- Job: cover a cable conduit, 20 mm thick, along the outside of a welding robot's upper arm, and carry the welding leads on top.
- Datum: the shoulder axis, and the conduit's centre line on the arm's flat face.
- Clips hold the conduit at 160 and 620 mm. Each is 17 mm wide along the arm and 26 mm high, and its legs reach 26 mm to one side.
- The casting has three open core holes, about 42 mm across, at 260, 385 and 510 mm. They must be covered.
- M5 threads in the face: 38 mm to each side, at 197, 219, 542 and 564 mm.
- The welding leads, a 25 mm bundle of about 2 kg, are swung with the arm and need holding near both ends.
- Hot spatter, knocks from fixtures.
- 800 a year.

Spatter and knocks call for steel, and the length for a section that is stiff by its shape. So this is a hat section of 1.5 mm DC01, laser-cut, folded and powder-coated.

The hat is 56 mm wide and 32 mm high. That leaves 30.5 mm inside, over clips of 26. Flanges of 17 mm take eight M5 screws. The full section runs from 185 to 590 mm and covers all three core holes.

At the clips the side walls would pass their legs by only 0.5 mm. So the walls stop short, and the crown alone runs on as a 44 mm tongue, from 149 to 632 mm, over both clips.

Four pairs of slots, 4 x 16 mm, let ties hold the welding leads down on the crown, two pairs near each end.

The part in CadQuery (millimetres):

```python
"""Harness cover."""

import math
import cadquery as cq


def grid(us, vs):
    return [(u, v) for u in us for v in vs]


CLEAR = {3: 3.4, 4: 4.5, 5: 5.5, 6: 6.6, 8: 9, 10: 11, 12: 13.5, 16: 18}
ARM_MIDDLE = -24
DUCT_FROM, DUCT_TO, DUCT_WIDE, DUCT_HIGH, DUCT_FLANGE, DUCT_SHEET = 185, 590, 56, 32, 17, 1.5
DUCT_SCREWS = grid((ARM_MIDDLE - 38, ARM_MIDDLE + 38), (DUCT_FROM + 12, DUCT_FROM + 34, DUCT_TO - 48, DUCT_TO - 26))
DUCT_TIES = (DUCT_FROM + 22, DUCT_TO - 22)
DUCT_TONGUES = (DUCT_FROM - 36, DUCT_TO + 42)
DUCT_SLOTS = grid((-12, 12), (*DUCT_TIES, DUCT_FROM - 18, DUCT_TO + 22))


def folded(half_section, inner, outer, thick, start, end):
    """A symmetric folded section along y; the corners listed in inner and outer get the bend radii."""
    sheet = (
        cq.Workplane("XZ", origin=(0, start, 0))
        .polyline([*half_section, *[(-x, z) for x, z in reversed(half_section)]])
        .close()
        .extrude(start - end)
    )
    for corners, radius in ((inner, thick), (outer, 2 * thick)):
        places = [half_section[k] for k in corners]
        sheet = (
            sheet.edges("|Y")
            .filter(lambda e: any(math.dist((abs(e.Center().x), e.Center().z), p) < 0.01 for p in places))
            .fillet(radius)
        )
    return sheet


half, t = DUCT_WIDE / 2, DUCT_SHEET
section = [(half - t, DUCT_HIGH - t), (half - t, 0), (half + DUCT_FLANGE, 0), (half + DUCT_FLANGE, t), (half, t), (half, DUCT_HIGH)]
top = cq.Workplane("XY", origin=(0, 0, DUCT_HIGH - t))

tongues = (
    top.center(0, sum(DUCT_TONGUES) / 2)
    .rect(44, DUCT_TONGUES[1] - DUCT_TONGUES[0])
    .extrude(t)
    .edges("|Z")
    .fillet(6)
)
slots = (
    cq.Workplane("XY", origin=(0, 0, DUCT_HIGH - t))
    .pushPoints(DUCT_SLOTS)
    .rect(4, 16)
    .extrude(t)
    .edges("|Z")
    .fillet(1.5)
)

cover = (
    folded(section, (0, 4), (1, 5), t, DUCT_FROM, DUCT_TO)
    .union(tongues)
    .copyWorkplane(cq.Workplane("XY", origin=(0, 0, t)))
    .pushPoints([(x - ARM_MIDDLE, y) for x, y in DUCT_SCREWS])
    .hole(CLEAR[5])
    .cut(slots)
)

result = cover
```
